- Screwed knob that keeps a pedal on its axle. Users undo it by hand to take the axle out.
- Datum: the axle's end. The axle is 16 mm steel tube with an M16 x 1.5 thread from 4.5 to 15.5 mm back from the end; the last 4.5 mm are a plain 14 mm pilot.
- The pedal's outer face lies 14.5 mm back from the end and needs 0.5 mm of play when the cap is tight. That face is a lug reaching 13.3 mm from the axis.
- The floor is 14.5 mm from the axis.
- A foot may push the pedal against the cap with 200 N.
- The moulder cannot unscrew threaded cores.
- Number needed: 100,000 a year.

If the cap tightened on the pedal it would clamp it. So the hole is blind and 14 mm deep, and the axle's pilot meets its floor first, which leaves the 0.5 mm of play.

The cap is an ABS spool, 17 mm long. Its 29 mm flange covers the pedal's lug and just reaches the floor. A 21 mm neck and a 27 mm head give the fingers a hold. The neck leaves 2.5 mm of wall outside the thread, and the end is 3 mm thick.

The mould's halves part through the spool's axis, and a side core forms the flange's face and a plain 14.5 mm hole. The thread is tapped afterwards, 11.5 mm deep, with the last 2.5 mm left as room for the tap's tip. Some 8 mm of thread engages, so a 200 N push shears it at only about 1 MPa.

The part in FreeCAD (millimetres):

```python
"""Axle cap, along X from the flange's face at X = 0; the axle's end, the brief's datum, meets the hole's floor at X = 14."""

import math

import FreeCAD as App
import Part
from FreeCAD import Vector

SKIN = 3
TUBE_D = 16
AXLE_PITCH = 1.5
COLLAR_R = 14.5
CAP_L, CAP_NECK_D, CAP_HEAD_D, CAP_HEAD_T, CAP_FLANGE_T = 17, 21, 27, 4, 3
CAP_SLOPE, CAP_DEPTH = 0.3, CAP_L - SKIN
CAP_CORE_D, CAP_THREAD = TUBE_D - AXLE_PITCH, 11.5


def stock(d, length):
    """A length of rod along X."""
    return Part.makeCylinder(d / 2, length, Vector(0, 0, 0), Vector(1, 0, 0))


def rounded(points, r):
    """A closed wire through the points, rounded at all but the first and the last."""
    edges = []
    start = points[0]
    for before, corner, after in zip(points, points[1:], points[2:]):
        u = (before - corner).normalize()
        v = (after - corner).normalize()
        bisector = (u + v).normalize()
        angle = u.getAngle(v) / 2
        setback = r / math.tan(angle)
        arc_start = corner + u * setback
        arc_mid = corner + bisector * (r / math.sin(angle) - r)
        arc_end = corner + v * setback
        edges.append(Part.LineSegment(start, arc_start).toShape())
        edges.append(Part.Arc(arc_start, arc_mid, arc_end).toShape())
        start = arc_end
    edges.append(Part.LineSegment(start, points[-1]).toShape())
    edges.append(Part.LineSegment(points[-1], points[0]).toShape())
    return Part.Wire(edges)


head = CAP_L - CAP_HEAD_T
# A spool-shaped knob, whose flange keeps the pedal on the axle
half = rounded([Vector(x, 0, z) for x, z in [
    (CAP_L, 0), (CAP_L - CAP_SLOPE, CAP_HEAD_D / 2), (head, CAP_HEAD_D / 2), (head - CAP_SLOPE, CAP_NECK_D / 2),
    (CAP_FLANGE_T + CAP_SLOPE, CAP_NECK_D / 2), (CAP_FLANGE_T, COLLAR_R), (0, COLLAR_R), (0, 0),
]], 1)
cap = Part.Face(half).revolve(Vector(0, 0, 0), Vector(1, 0, 0), 360)
# Blind M16 x 1.5 thread; the axle's pilot bears on its floor, so that the pedal keeps its end play
cap = cap.cut(stock(CAP_CORE_D, CAP_DEPTH)).cut(stock(TUBE_D, CAP_THREAD))

result = cap
Part.show(result)
```
